The floor of a robot's base carries its electrics and stands on its four feet. With x from the middle and y forward, two side rails run from y 16 to 536, their inner faces at x ±280. Along each face runs a ledge 14 wide, its underside 3 mm above the rail's. The plate screws up against the ledges with M4 at x ±273, y 60, 225, 370 and 505. Feet with M8 studs stand at x ±235, y 85 and 480. Above it sit two power supplies at (150, 245) and (30, 187), four motor drivers at y 365, a circuit board on eight spacers at (−125, 170), a safety relay at (30, 266), an air filter and a valve block. Three M4 studs for the earth leads, parts of their own, are welded to its top at (195, 95), (60, 70) and (20, 445). The rear panel needs one M4 thread at x 0, 10 mm up, facing y 16. A fan in that panel draws air, which must enter near the front. Loaded, the machine weighs 80 kg; on an uneven bench two feet may carry it. 200 a year.

On two feet, each takes about 400 N, 31 mm inboard of the rail's ledge. If 100 mm of plate width shares it, 3 mm sheet sees 400 x 31 / 150 = 83 MPa. That is acceptable for DC01, though the plate will visibly give on a bad bench.

The plate is 559 x 520 and leaves 0.5 mm at each rail. Laser cutting makes all its holes at once, save the one in the rear tab: that lies only 2 mm above the bend, which would pull it oval, so it is drilled and tapped after folding. The supplies are screwed from below, through clearance holes. Drivers, relay, filter and valve block are screwed from above into M3 threads cut in the 3 mm sheet, so they can be changed with the plate in place. The board's spacers are clinched into 4.2 mm holes.

A tab 20 wide is folded up at the rear for the panel's screw, with relief cuts beside it. Seventeen slots, 50 x 4, let air in at y 490, so it crosses the drivers nearest the middle on its way to the fan. Zinc plating keeps the earth contacts sound.

CAD program (CadQuery, mm):

```python
"""Floor plate."""

import cadquery as cq

FOOT_X = 235
FOOT_YS = (85, 480)
FRAME_Y0 = 16
FRAME_Y1 = 536
EDGE_BREAK = 0.25  # on cut edges that a hand meets; sheet too large to tumble is brushed on both faces before it is folded
FLOOR_T = 3
BAR_L = 559
FLOOR_SCREW_X, FLOOR_SCREW_YS = 273, (60, 225, 370, 505)
PANEL_SCREW_ZS = (10, 88)
SUPPLY_48 = dict(at=(150, 245), holes=(150, 50))
SUPPLY_24 = dict(at=(30, 187), holes=(74, 62))
DRIVER_XS, DRIVER_Y, DRIVER_HOLES = (-215, -130, -45, 40), 365, 110
RELAY_AT = (30, 266)
RELAY_HOLES = 100
FILTER_AT = (240, 165)
FILTER_HOLES = 32
MANIFOLD_AT = (238, 310)
MANIFOLD_HOLES = 96
BOARD_AT = (-125, 170)
BOARD_HOLES = [(x, y) for x in (-84, 84) for y in (-49, 49)] + [(x, y) for x in (-40, 30) for y in (-36, 36)]
CLEAR = {3: 3.4, 4: 4.5, 5: 5.5, 6: 6.6, 8: 9}


def pair(spacing, middle=0):
    return middle - spacing / 2, middle + spacing / 2


def pad(xs, ys, zs, radius):
    """A rounded rectangle, extruded from one height to another."""
    return (
        cq.Workplane("XY", origin=(sum(xs) / 2, sum(ys) / 2, zs[0]))
        .rect(xs[1] - xs[0], ys[1] - ys[0])
        .extrude(zs[1] - zs[0])
        .edges("|Z")
        .fillet(radius)
    )


def drill(points, d):
    return cq.Workplane("XY").pushPoints(points).circle(d / 2).extrude(FLOOR_T)


def supply_screws(supply):
    (x0, y0), (dy, dx) = supply["at"], supply["holes"]
    return [(x, y) for x in pair(dx, x0) for y in pair(dy, y0)]


DRIVER_SCREWS = [(x, y) for x in DRIVER_XS for y in pair(DRIVER_HOLES, DRIVER_Y)]
UNIT_SCREWS = [*[(x, RELAY_AT[1]) for x in pair(RELAY_HOLES, RELAY_AT[0])], *[(x, FILTER_AT[1]) for x in pair(FILTER_HOLES, FILTER_AT[0])],
               *[(MANIFOLD_AT[0] + 10, y) for y in pair(MANIFOLD_HOLES, MANIFOLD_AT[1])]]
BOARD_SCREWS = [(BOARD_AT[0] + x, BOARD_AT[1] + y) for x, y in BOARD_HOLES]
FLOOR_SCREWS = [(x, y) for x in pair(2 * FLOOR_SCREW_X) for y in FLOOR_SCREW_YS]
FEET = [(x, y) for x in pair(2 * FOOT_X) for y in FOOT_YS]
FLOOR_TAB, FLOOR_VENT_Y = 20, 490

# carries the rear panel; bent at an inner radius of one thickness
tab = (
    cq.Workplane("YZ")
    .moveTo(FRAME_Y0, FLOOR_TAB)
    .lineTo(FRAME_Y0, 2 * FLOOR_T)
    .tangentArcPoint((FRAME_Y0 + 2 * FLOOR_T, 0), relative=False)
    .lineTo(FRAME_Y0 + 12, 0)
    .lineTo(FRAME_Y0 + 12, FLOOR_T)
    .lineTo(FRAME_Y0 + 2 * FLOOR_T, FLOOR_T)
    .tangentArcPoint((FRAME_Y0 + FLOOR_T, 2 * FLOOR_T), relative=False)
    .lineTo(FRAME_Y0 + FLOOR_T, FLOOR_TAB)
    .close()
    .extrude(FLOOR_TAB / 2, both=True)
)

# air inlet
vent = (
    cq.Workplane("XY", origin=(0, FLOOR_VENT_Y, 0))
    .rarray(12, 1, 17, 1)
    .slot2D(50, 4, 90)
    .extrude(FLOOR_T)
)

floor = (
    pad(pair(BAR_L), (FRAME_Y0, FRAME_Y1), (0, FLOOR_T), 2)
    .cut(pad(pair(FLOOR_TAB + 8), (0, FRAME_Y0 + 10), (0, FLOOR_T), 1.5))
    .union(tab)
    .cut(vent)
)


def is_cut_edge(edge):
    """An edge of the outline or a cut-out, neither across the sheet nor at the root of the bend."""
    across = abs(edge.Length() - FLOOR_T) < 0.001
    bend = abs(edge.Length() - FLOOR_TAB) < 0.001 and edge.Center().z < FLOOR_TAB / 2
    return not across and not bend


# the round holes keep their sharp edges, so they are drilled after the edge break
floor = floor.edges().filter(is_cut_edge).chamfer(EDGE_BREAK)

tab_screw = (
    cq.Workplane("XZ", origin=(0, FRAME_Y0, PANEL_SCREW_ZS[0]))
    .circle(4 / 2)
    .extrude(-FLOOR_T)
)

result = (
    floor
    .cut(tab_screw)
    .cut(drill(FEET, CLEAR[8]))
    .cut(drill(FLOOR_SCREWS + supply_screws(SUPPLY_48), CLEAR[4]))
    .cut(drill(supply_screws(SUPPLY_24), CLEAR[3]))
    .cut(drill(DRIVER_SCREWS + UNIT_SCREWS, 3))
    .cut(drill(BOARD_SCREWS, 4.2))  # self-clinching standoffs
)
```
